In a robot arm's joint, a gearmotor drives a worm from inside the arm tube. This part holds the motor in line with the worm. Datum: the floor of the housing's socket, z toward the motor, angles seen from the motor with one motor screw at 0°.

- Socket: bore 50, true to the worm's bearings. Its floor has a 36 mm opening, in which the worm's threaded ring lies 0.5 mm below the floor.
- Arm tube: 50 outside, 44 inside, starting at z 3.
- Motor: 36 across, face at z 14, boss 17 × 2, four M3 threads 8 deep on a 26 circle. Peak torque 14 N·m.
- Worm: its 15 mm end reaches z 11 and turns. The motor's shaft drives it through a cross pin, 4 × 16, at z 5.
- Two M4 screws come in through housing and tube at 45° and 225°, z 8.75.
- Cables leave 5.5 mm ducts at radius 21.9, at 120° and 137.5°.
- 120 a year.

The motor must follow the worm's axis, and only the socket's bore is true to it. So the plate has a 3 mm lip, turned to 49.98, which fits that bore directly. The tube then sits behind the lip and has no say in the alignment.

Behind the lip the body is 43.8 across and fills the tube to z 14. It backs the tube wall at the two M4 screws, and has room for 13 mm of thread for each. They carry 14 N·m / (2 × 0.022 m) = 320 N apiece.

A 17 mm bore centres the motor's boss and leaves the worm's end 1 mm all round. The cross pin stands out further and has only 0.5 mm at each end, so it must be pressed in to the middle of the shaft. The M3 screws are countersunk in the socket side, because the worm's ring lies only 0.5 mm below their heads.

A notch 13 wide, cut in to a radius of 16.4, opens both cable ducts and misses all six screws. It is a turned part in 6061, then milled and drilled in a jig.

The part in OpenSCAD (millimetres):

```openscad
// Joint motor plate.

$fn = 192;
eps = 0.01;

tube = 50;
wall = 3;
ducts = [240, 222.5];  // angles
DUCT_NOTCH = 13;
WORM_SEAT = 26;
WORM_BEARING = [15, 35, 11.75];
CUP_Y = WORM_SEAT + WORM_BEARING[2];
WORM_RING = [30, 36, 5];  // the M36 x 1.5 ring takes the worm's thrust and sets its end play
SOCKET_Y = CUP_Y + WORM_RING[2] + 0.5;
PLATE_T = 14;
PLATE_LIP = 3;
PIN_Y = 52;
PIN_ANGLES = [135, 315];
MOTOR_BOSS = 17;
MOTOR_HOLES = 26;
CLEAR = 3.4;  // M3

notch_angle = (ducts[0] + ducts[1]) / 2;
lip = tube / 2 - 0.01;
body = tube / 2 - wall - 0.1;
boss = MOTOR_BOSS / 2 + 0.01;

// The seat of an ISO 10642 screw, and its clearance hole, going up from z = 0.
module sunk(d, clear, depth) {
    rotate_extrude()
        polygon([
            [0, -eps],
            [1.12 * d + eps, -eps],
            [clear / 2, 1.12 * d - clear / 2],
            [clear / 2, depth + eps],
            [0, depth + eps]
        ]);
}

module rounded_rectangle(size, r) {
    offset(r = r)
        square([size[0] - 2 * r, size[1] - 2 * r], center = true);
}

module blank() {
    rotate_extrude()
        polygon([
            [boss, 0],
            [lip - 0.4, 0],
            [lip, 0.4],
            [lip, PLATE_LIP],
            [body, PLATE_LIP],
            [body, PLATE_T - 0.8],
            [body - 0.8, PLATE_T],
            [boss + 0.4, PLATE_T],
            [boss, PLATE_T - 0.4]
        ]);
}

difference() {
    blank();

    // motor screws
    for (a = [0 : 90 : 270])
        rotate([0, 0, a])
            translate([MOTOR_HOLES / 2, 0, 0])
                sunk(3, CLEAR, PLATE_T);

    // duct notch
    rotate([0, 0, -notch_angle])
        translate([lip + 5, 0, -eps])
            linear_extrude(PLATE_T + 2 * eps)
                rounded_rectangle([2 * (lip + 5 - 16.4), DUCT_NOTCH], 3.2);

    // radial pin holes
    for (a = PIN_ANGLES)
        rotate([0, 0, -a])
            translate([0, 0, PIN_Y - SOCKET_Y])
                rotate([0, 90, 0])
                    cylinder(d = 4, h = body + eps);
}
```
